This piece is the wearer's side of the back of a support belt: it closes the pockets of four flat stays, 12 x 1 x 140 mm, and carries two 14 mm gripper tapes that stop the belt riding up under as much as 167 N. From the middle of the back at waist height, the belt reaches 88 mm up and 84 mm down and has an 8 mm bound edge; its side wings are seamed on at 112 mm to each side, the stays stand at 17 and 76 mm, and the tapes run out to 190 mm, the upper falling from 64 to 44 mm above the datum and the lower rising from 56 to 30 mm below it. It lies over work clothes, gets sweaty, is machine washed, and is needed 10,000 times a year.

The lining has to breathe, cover the stays and pass the grip of the tapes into the belt. Polyester mesh 0.5 mm thick does this with little bulk. The two tapes are about 770 mm long together, so 167 N is only 0.2 N per mm of tape.

The width follows from the tapes. They end 190 mm out, so the lining runs to 195 mm on each side, 390 mm in all. That also laps it 83 mm past each wing seam and spreads the drag into the wings.

The top and bottom edges follow the belt's outline 8.5 mm inside it. They clear the 8 mm binding by 0.5 mm, so the plies don't stack up at the edge. This leaves 155 mm of height in the middle. The laser cuts the large thin panel without dragging the mesh, and seals its open edge against fraying.

CAD program (build123d, mm):

```python
"""Back lining."""

import math
from functools import cache
from build123d import *

SHELL_T = 0.5  # face cloth, lining mesh, overlays and tapes
PAD_T = 4
WEB_T, HEAVY_T = 1, 1.5  # light and heavy webbing
HOOK_T = 1
BIND_T, BIND_W, NARROW_BIND_W = 0.5, 8, 4  # binding, and how much of it lies on each face
SEAM = 0.05  # between the two layers of a folded end
BAR_FLAT = 4  # a fitting's bars are this much deeper along the pull than they are thick
CLIMB = 40  # in a ladder lock the standing leg rises from the lip at this angle, so that its own pull presses the tail onto the lip
DIVE = 40  # a strap that has gone round a bar comes down at this angle
SPRING_T = 1.5
SPRING_X = 114
SPRING_LIFTS = {1: SHELL_T, -1: SHELL_T + SPRING_T + WEB_T}  # right and left, with the buckle's loop between their ends
SLOT_RUN = 168
SLOT_RAMP = 8
YOKE_T = 2 * SHELL_T + PAD_T
YOKE_TOP = YOKE_T + SHELL_T
BACK_R, SHOULDER_R, RIB_R = 250, 50, 18
STANDING = YOKE_TOP + SHELL_T  # lift of the standing leg
ANCHOR_R = 2
BUCKLE_V = 50
ANCHOR_Y = 9
LOOP_LIFT = YOKE_TOP + WEB_T
LOOP_DIVE = 60
SPINE_DIVE_V = -110
SPINE_DIVE = 17
TICK_DEPTH = 0.3
SIDE_START = (78, 94)
SIDE_SLOPE = 42
SIDE_R = (42, 60)
SIDE_LIFT = YOKE_TOP + SPRING_T + WEB_T
SWITCH_Z = 678
SWITCH_SLANT = 6
CLASP_STRAP = -3.5  # the upper face of a standing leg, from the buckle's middle
EYE_Y = 21
LADDER_Y, LADDER_R, LADDER_LIP_R, CLASP_END = -20, 2, 1, -28  # the plug's middle bar, lip and end
RAIL_X = 79
RAIL_TOP_Z = 714
RAIL_RISE = 2.5
RAIL_FOOT = 12
RAIL_RAMP = 5
CHEST_TRAVEL = 80
SLIDER_BAR_X = 14
SLIDER_BAR_R = 1.25
LIP_L = 10
CHEST_LOOP_SPAN = 34
WAIST_Z = 262
BELT_T = 1.5
BELT_FACES = [(0, 108, 13, 0), (28, 132, 11, 130), (56, 150, 9, 40), (90, 156, 8, 55), (135, 140, 4, 90), (180, 108, 0, 55), (225, 140, 4, 55)]
OVERLAP = BELT_T + 2 * HOOK_T  # the right wing lies this far outside the left
BELT_EDGE = [(105, 88, 150), (180, 66, 200), (285, 92, 500), (514, 185, 25), (556, 88, 25), (250, -38, 900), (75, -84, 400)]
LINING_U = 195  # the lining laps far onto each wing, and carries the grip strips
AUX_LIFT = BELT_T + SHELL_T
BAND_T = 2
BAND_AT = (36.5, -88.5)
BAND_SPLAY = 22
BAND_L = 146
SEAT_R = 70
CUFF_AT = (94, -24, 35)
CUFF_T = 1
CUFF_FACES = [(-7, 80, -3), (70, 86, -1), (112, 83, -1), (180, 92, -2), (246, 85, -3), (282, 85, -3)]  # the first, which carries the tongue, is as wide as the band
CUFF_R, CUFF_REAR_R = 70, 42
CUFF_OVERLAP = CUFF_T + 2 * HOOK_T
X_T = 1.5
GUSSET_T, GUSSET_LIFT = 1.5, AUX_LIFT + 2 * WEB_T + 2 * BAND_T + 2 * SHELL_T
X_LIFT, X_SPINE_LIFT = GUSSET_LIFT + GUSSET_T + HEAVY_T + SHELL_T, STANDING + HEAVY_T + BIND_T
HOLLOW_R, X_ARM_R = 50, 60
X_LEG_U = 66
X_LEG_R = 16
X_LEG_TURN = 52
X_FOOT_R = 8
X_FOOT_U = 94
GUSSET = [(36, 52, 10), (39, 5, 40), (69, -71, 7)]
FAR = 2000  # beyond every pattern


class Form:
    """A flat of the surface that cloth lies on, with the rolls that lead on to further flats."""

    def __init__(self, frame):
        self.frame = frame.location if isinstance(frame, Plane) else frame
        self.rolls = []

    def plane(self, lift=0):
        return Plane(self.frame).offset(lift)

    def roll(self, start, way, radius, angle, side=0):
        """Rolls on from the line through start, square to way; a negative radius is hollow. Gives the next flat."""
        self.rolls.append(Roll(self.frame, Vector(start), Vector(way).normalized(), radius, angle, side))
        return self.rolls[-1].next

    def onto(self, plane, radius, side=0):
        """Rolls on until it lies in that plane."""
        there = Plane(self.frame.inverse() * plane.location)
        lean = Vector(there.z_dir.X, there.z_dir.Y)
        way = lean.normalized() * math.copysign(1, radius)
        angle = math.atan2(lean.length, there.z_dir.Z)
        crease = there.origin.dot(there.z_dir) / way.dot(there.z_dir)
        return self.roll(way * (crease - abs(radius) * math.tan(angle / 2)), way, radius, math.degrees(angle), side)

    def looped(self, v, way, bar_r, thick, bar_flat=0):
        """Goes round a bar that lies under it at v, and comes back to lie on itself."""
        if bar_flat:
            back = self.roll((0, v), (0, way), bar_r, 180).roll((0, v + way * (math.pi * bar_r + bar_flat)), (0, way), bar_r, DIVE)
        else:
            back = self.roll((0, v), (0, way), bar_r, 180 + 0.75 * DIVE)
        return back.onto(flipped(self.plane(-SEAM)), -2.5 * thick)

    def doubled_over(self, start, way, radius, thick):
        """Folds back at start, to lie on its own upper face."""
        return self.roll(start, way, -radius - thick, 180 + 0.75 * DIVE).onto(flipped(self.plane(2 * thick + SEAM)), 1.5 * thick)

    def laced(self, v, bar_r, lip_r, thick):
        """Passes a ladder lock's lip, climbs round the middle bar at v, and comes back between lip and standing leg. Gives the tail."""
        reach = bar_r + thick + lip_r
        climbing = self.roll((0, v - reach), (0, 1), bar_r, CLIMB)
        bar = self.point(Vector(0, v), -bar_r - reach * math.tan(math.radians(CLIMB)))
        return climbing.roll(climbing.spot(bar), (0, 1), bar_r, 270 - CLIMB).onto(flipped(self.plane(-SEAM)), -lip_r - thick)

    def stepped(self, start, end, rise, radius):
        """Climbs or falls to another level between two values of v."""
        radius = math.copysign(radius, -rise)
        return self.onto(ramp(self.plane(), (start, 0), (end, rise)), radius).onto(self.plane(rise), -radius)

    def lifted(self, lift, copy=None, shift=Vector()):
        """The same form, further out. Webbing that crosses a roll at a slant is straight only along its middle layer."""
        copy = copy or Form(self.plane(lift))
        for roll in self.rolls:
            flat = copy.roll(roll.start + shift, roll.way, roll.radius + lift, roll.angle, roll.side)
            roll.next.lifted(lift, flat, shift + roll.way * roll.length * lift / roll.radius)
        return copy

    def spot(self, point):
        """Where a point over this flat lies in the pattern."""
        p = (self.frame.inverse() * Location(Vector(point))).position
        return Vector(p.X, p.Y)

    def fork(self, point, way):
        """Where a straight run over this flat, carried on in the pattern, meets u = 0."""
        a, b = self.spot(point), self.spot(Vector(point) + way)
        return a - (b - a) * a.X / (b.X - a.X)

    def zones(self, faces):
        """Cuts a pattern's faces up: each part with the flat or roll that it lies on."""
        for roll in self.rolls:
            beyond, faces = parted(faces, roll.beyond(0))
            past, rolled = parted(beyond, roll.beyond(roll.length))
            yield from ((roll, face) for face in rolled)
            if past:
                yield from roll.next.zones(past)
        yield from ((self, face) for face in faces)

    def zone(self, p):
        for roll in self.rolls:
            if roll.run(p) > 0 and p.X * roll.side >= 0:
                return roll if roll.run(p) < roll.length else roll.next.zone(p)
        return self

    def point(self, p, lift=0):
        return (self.frame * Pos(p.X, p.Y, lift)).position

    def at(self, u, v, lift=0):
        return self.zone(Vector(u, v)).point(Vector(u, v), lift)

    def tangent(self, u, v, lift=0):
        """The plane that touches the form there."""
        here = self.at(u, v, lift)
        return Plane(here, self.at(u + 0.5, v, lift) - self.at(u - 0.5, v, lift), self.at(u, v, lift + 1) - here)

    def lay(self, face, lift):
        return face.moved(self.frame * Pos(0, 0, lift))

    def wall(self, edge, low, high):
        return Face.extrude(edge, (0, 0, high - low)).moved(self.frame * Pos(0, 0, low))


class Roll:
    """A strip of a cylinder between two flats. side: 1 or -1 if it takes only that half of the pattern."""

    def __init__(self, frame, start, way, radius, angle, side):
        self.start, self.way, self.along, self.radius, self.angle, self.side = start, way, Vector(-way.Y, way.X), radius, angle, side
        self.length = abs(radius) * math.radians(angle)
        centre = start - Vector(0, 0, radius)
        self.drum = Plane(frame * Plane(centre, way, (0, 0, 1)).location)  # its y is the roll's axis
        turn = Location((0, 0, 0), self.along, math.copysign(angle, radius))
        self.next = Form(frame * Pos(centre) * turn * Pos(-centre - way * self.length))

    def run(self, p):
        return p.dot(self.way) - self.start.dot(self.way)

    def spread(self, p):
        return p.dot(self.along) - self.start.dot(self.along)

    def beyond(self, run):
        line = self.start + self.way * run
        half = Face(Wire.make_polygon([line + self.along * a + self.way * b for a, b in ((FAR, 0), (-FAR, 0), (-FAR, FAR), (FAR, FAR))]))
        return half & Face.make_rect(2 * FAR, 2 * FAR, Plane((self.side * FAR, 0, 0))) if self.side else half

    def point(self, p, lift=0):
        turn, r = self.run(p) / self.radius, self.radius + lift
        return Vector(r * math.sin(turn), self.spread(p), r * math.cos(turn)).transform(self.drum.reverse_transform)

    @cache
    def curve(self, edge, lift):
        chord = edge @ 1 - edge @ 0
        if edge.geom_type == GeomType.LINE and abs(chord.dot(self.way)) < 1e-6:
            return Edge.make_line(self.point(edge @ 0, lift), self.point(edge @ 1, lift))
        if edge.geom_type == GeomType.LINE and abs(chord.dot(self.along)) < 1e-6:
            return Edge.make_three_point_arc(*(self.point(edge @ t, lift) for t in (0, 0.5, 1)))
        shares = [(1 - math.cos(math.pi * k / 20)) / 2 for k in range(21)]
        return Edge.make_spline([self.point(edge @ t, lift) for t in shares], parameters=shares, tol=1e-9)

    def lay(self, face, lift):
        middle, half = self.spread(face.center()), face.bounding_box().diagonal
        spot = lambda run, across: self.point(self.start + self.way * run + self.along * (middle + across), lift)
        arc = Edge.make_three_point_arc(*(spot(self.length / 2 + k * (self.length / 2 + abs(self.radius) / 10), -half) for k in (-1, 0, 1)))
        drum = Face.extrude(arc, spot(0, half) - spot(0, -half))
        rim, *holes = (Wire([self.curve(edge, lift) for edge in wire.edges()]) for wire in (face.outer_wire(), *face.inner_wires()))
        skin = min(drum.split_by_perimeter(rim, Keep.BOTH), key=lambda part: len(part.edges()))
        for hole in holes:
            skin = max(skin.split_by_perimeter(hole, Keep.BOTH), key=lambda part: part.area)
        return skin

    def wall(self, edge, low, high):
        return Face.make_surface_from_curves(self.curve(edge, low), self.curve(edge, high))


def parted(faces, tool):
    """The faces inside the tool, and those outside."""
    return [[f for part in map(keep, faces) if part for f in part.faces()] for keep in (lambda f: f & tool, lambda f: f - tool)]


def facing(bearing, lean, through):
    """A plane that faces the back at bearing 0 and the right at 90; with a lean it faces upward."""
    a, b = math.radians(bearing), math.radians(lean)
    return Plane(through, (math.cos(a), math.sin(a), 0), (math.sin(a) * math.cos(b), -math.cos(a) * math.cos(b), math.sin(b)))


def around(centre, bearing, distance, lean):
    return facing(bearing, lean, Vector(centre) + Vector(0, -distance).rotate(Axis.Z, bearing))


def flipped(plane):
    return Plane(plane.origin, -plane.x_dir, -plane.z_dir)


def ramp(plane, low, high):
    """The plane that climbs from (v, lift) to (v, lift) over another."""
    return Plane(plane.location * Pos(0, *low) * Rot(math.degrees(math.atan((high[1] - low[1]) / (high[0] - low[0]))), 0, 0))


def across(frame):
    """The same place on the left of the body."""
    p = Plane(frame)
    return Plane((-p.origin.X, p.origin.Y, p.origin.Z), (p.x_dir.X, -p.x_dir.Y, -p.x_dir.Z), (-p.z_dir.X, p.z_dir.Y, p.z_dir.Z)).location


def skins(pattern, form, lifts, walls):
    """A pattern's faces at each lift, and a wall along each (edges, low, high)."""
    zones = list(form.zones(pattern.faces()))
    faces = [zone.lay(face, lift) for zone, face in zones for lift in lifts]
    for edges, low, high in walls:
        rim = Compound(edges)
        faces += [zone.wall(edge, low, high) for zone, face in zones for edge in face.edges() if rim.distance_to(edge @ 0.5) < 1e-5]
    return [face.moved(form.frame.inverse()) for face in faces]


def draped(pattern, form, lift, thick):
    """The solid that a pattern becomes on a form, in the coordinates of the form's first flat."""
    return Solid(Shell(skins(pattern, form, (lift, lift + thick), [(pattern.edges(), lift, lift + thick)])))


def cloth(pattern, form, lift, thick, marks=None):
    """A cut piece. It keeps its pattern for the cutting room."""
    with BuildPart() as piece:
        add(draped(pattern, form, lift, thick), clean=False)
        for mark in marks.faces() if marks else ():
            add(draped(mark, form, lift + thick - TICK_DEPTH, 2 * TICK_DEPTH), clean=False, mode=Mode.SUBTRACT)
    part = piece.part
    part.cutting = dict(pattern=pattern, form=form, lift=lift, thick=thick, marks=marks, hand=1)
    return part


def outline(corners):
    """A pattern through corners (u, v, radius)."""
    with BuildSketch() as pattern:
        with BuildLine():
            FilletPolyline(*[c[:2] for c in corners], radius=[c[2] for c in corners], close=True)
        make_face()
    return pattern.sketch


def both_halves(right, *middle):
    return [*right, *middle, *[(-u, v, r) for u, v, r in reversed(right)]]


SPINE = facing(0, -6, (0, -123, 460))
NAPE = facing(0, 28, (0, -89, 765))
CHEST = facing(180, 26, (0, 32, 745))
SEAT = facing(0, -35, (0, -142, 145))
X_ARM = facing(20, -6, (80, -115, 365))
LOIN, FLANK = around((0, 0, 430), 55, 154, -2), around((0, 0, 500), 86, 155, 3)


def shoulder(side):
    return facing(side * 90, 68, (side * 82, -30, 775))


def ribs(side=1):
    return facing(side * 137, -10, (side * 147, 50, 575))


def on_chest(x, z):
    return Vector(x, CHEST.origin.Y - (z - CHEST.origin.Z) * CHEST.z_dir.Z / CHEST.z_dir.Y, z)


def belt_face(k, lift=0, side=1):
    bearing, distance, lean, _ = BELT_FACES[k]
    return around((0, 0, WAIST_Z), side * bearing, distance, lean).offset(lift)


def cuff_face(k, lift=0):
    return around(CUFF_AT, *CUFF_FACES[k]).offset(lift)


YOKE = Form(NAPE)
YOKE_SHOULDER, YOKE_CHEST, YOKE_END = {}, {}, {}
for side, flank in ((1, FLANK), (-1, Plane(across(FLANK.location)))):
    YOKE_SHOULDER[side] = YOKE.onto(shoulder(side), SHOULDER_R, side)
    YOKE_CHEST[side] = YOKE_SHOULDER[side].onto(CHEST, SHOULDER_R)
    YOKE_END[side] = YOKE_CHEST[side].onto(ribs(side), RIB_R).onto(flank.offset(-SIDE_LIFT), RIB_R)
BELT, BELT_FRONT = Form(belt_face(0)), {}
for side in (1, -1):
    flat = BELT
    for k in range(1, len(BELT_FACES)):
        lift = OVERLAP if side > 0 and k >= 4 else 0
        flat = flat.onto(belt_face(k, lift, side), BELT_FACES[k][3] + lift)
        if k == 5:
            BELT_FRONT[side] = flat
X_PANEL = Form(belt_face(0, X_LIFT))
X_UPPER = X_PANEL.onto(SPINE.offset(X_SPINE_LIFT), -HOLLOW_R)
X_TIP = X_UPPER.onto(X_ARM, X_ARM_R)
X_UPPER.onto(Plane(across(X_ARM.location)), X_ARM_R)
X_FOOT_LIFT = AUX_LIFT + BIND_T + SHELL_T
for side in (1, -1):
    flat = X_PANEL.roll((side * X_LEG_U, 0), (side, 0), X_LEG_R, X_LEG_TURN).onto(BELT.tangent(side * X_FOOT_U, 0, X_FOOT_LIFT), -X_FOOT_R)
    flat.onto(belt_face(1, X_FOOT_LIFT, side), BELT_FACES[1][3] + X_FOOT_LIFT)
SPINE_STRAP = Form(flipped(SPINE.offset(STANDING + HEAVY_T)))
GUSSET_AT = belt_face(0, GUSSET_LIFT).location
flat = SPINE_STRAP.roll((0, SPINE_DIVE_V), (0, -1), -12, SPINE_DIVE).onto(flipped(Plane(GUSSET_AT).offset(GUSSET_T + BIND_T + SHELL_T + HEAVY_T)), 6)
GUSSET_TOP_V = flat.spot((GUSSET_AT * Pos(0, GUSSET[0][1])).position).Y
flat.stepped(GUSSET_TOP_V - NARROW_BIND_W - 2, GUSSET_TOP_V - NARROW_BIND_W - 7, BIND_T + SHELL_T, 8)
BUCKLE_LOOP = Form(flipped(SPINE.offset(LOOP_LIFT)))
flat = BUCKLE_LOOP.roll((0, BUCKLE_V + ANCHOR_Y), (0, -1), ANCHOR_R, 180).roll((0, BUCKLE_V + ANCHOR_Y - math.pi * ANCHOR_R - BAR_FLAT), (0, -1), ANCHOR_R, LOOP_DIVE)
ON_PAD = Plane(facing(180, 26, on_chest(SPRING_X, SWITCH_Z)).location * Pos(0, 0, YOKE_TOP) * Rot(0, 0, SWITCH_SLANT))
SPRINGS, SPRING_STEMS = {}, {}  # both forms are drawn for the right side
for side, lift in SPRING_LIFTS.items():
    SPRINGS[side] = Form(ON_PAD)
    SPRING_SHOULDER = SPRINGS[side].onto(shoulder(1).offset(YOKE_TOP), SHOULDER_R + YOKE_TOP)
    flat = SPRING_SHOULDER.stepped(SLOT_RUN - 2 - SLOT_RAMP, SLOT_RUN - 2, lift - YOKE_TOP, 5)
    SPRING_STEMS[side] = flat.onto(NAPE.offset(lift), SHOULDER_R + lift).onto(SPINE.offset(lift), BACK_R + lift)
SIDE_AT = X_TIP.frame * Pos(*SIDE_START, X_T + BIND_T) * Rot(0, 0, SIDE_SLOPE - 90)
SIDE_FACES = [(ribs().offset(SIDE_LIFT), RIB_R + SIDE_LIFT), (FLANK, RIB_R + SIDE_LIFT), (LOIN, SIDE_R[1]), (Plane(SIDE_AT).offset(WEB_T), SIDE_R[0])]
SIDE_STRAP = Form(flipped(ON_PAD.offset(SIDE_LIFT - YOKE_TOP)))
SIDE_LEG, SIDE_TAIL = [SIDE_STRAP], [SIDE_STRAP.laced(LADDER_Y, LADDER_R, LADDER_LIP_R, WEB_T)]
for face, radius in SIDE_FACES:
    SIDE_LEG.append(SIDE_LEG[-1].onto(flipped(face), -radius))
for face, radius in SIDE_FACES[:-1]:
    SIDE_TAIL.append(SIDE_TAIL[-1].onto(face.offset(SEAM), radius + SEAM))
RAIL_HALF = (CHEST_TRAVEL + LIP_L) / 2 + RAIL_RAMP + RAIL_FOOT
RAIL_AT = facing(180, 26, on_chest(RAIL_X, RAIL_TOP_Z)).location * Pos(0, -RAIL_HALF, YOKE_T + RAIL_RISE)
SLIDER_AT = RAIL_AT * Pos(0, 0, HEAVY_T / 2)
CHEST_RIGHT_V = EYE_Y + CHEST_LOOP_SPAN
CLASP_AT = SLIDER_AT * Pos(SLIDER_BAR_X + CHEST_RIGHT_V, 0, -SLIDER_BAR_R - CLASP_STRAP) * Rot(0, 0, 90)
CHEST_LOOP = Form(flipped(Plane(CLASP_AT).offset(CLASP_STRAP)))
CHEST_STRAP = Form(CHEST_LOOP.frame)
flat = CHEST_STRAP.laced(LADDER_Y, LADDER_R, LADDER_LIP_R, WEB_T)
CHEST_TAIL_V = flat.spot((CLASP_AT * Pos(0, CLASP_END)).position).Y
flat.roll((0, CHEST_TAIL_V + 2), (0, 1), -20, 9)


def reach(flat, x):
    """How far along v a strap has run when its middle, on that flat, comes to x."""
    origin = flat.point(Vector(0, 0))
    return (x - origin.X) / (flat.point(Vector(0, 1)).X - origin.X)


BANDS, BAND_ENDS = {}, {}
for side, layer in ((1, 2), (-1, 1)):
    BANDS[side] = Form(belt_face(0, GUSSET_LIFT - BIND_T - layer * BAND_T).location * Pos(*BAND_AT) * Rot(0, 0, BAND_SPLAY))
    BAND_ENDS[side] = BANDS[side].onto(SEAT, SEAT_R).onto(cuff_face(0, -BIND_T - BAND_T), -12).frame * Pos(0, -BAND_L) * Rot(0, 180, 0)
CUFF = Form(cuff_face(0))
CUFF.onto(cuff_face(1), CUFF_REAR_R).onto(cuff_face(2, CUFF_OVERLAP), CUFF_R - 4).onto(cuff_face(3, CUFF_OVERLAP), CUFF_R + CUFF_OVERLAP)
flat = CUFF.onto(cuff_face(5), CUFF_REAR_R)
for k in (4, 3, 2):
    flat = flat.onto(cuff_face(k), CUFF_R)


@cache
def belt_pattern():
    return outline(both_halves(BELT_EDGE))


def belt_part(start, end, inset=0):
    """The belt's pattern between two upright seams."""
    with BuildSketch() as pattern:
        add(belt_pattern())
        if inset:
            offset(amount=-inset)
        with Locations(((start + end) / 2, 0)):
            Rectangle(abs(end - start), FAR, mode=Mode.INTERSECT)
    return pattern.sketch


result = cloth(belt_part(-LINING_U, LINING_U, BIND_W + 0.5), BELT, -SHELL_T, SHELL_T)
```
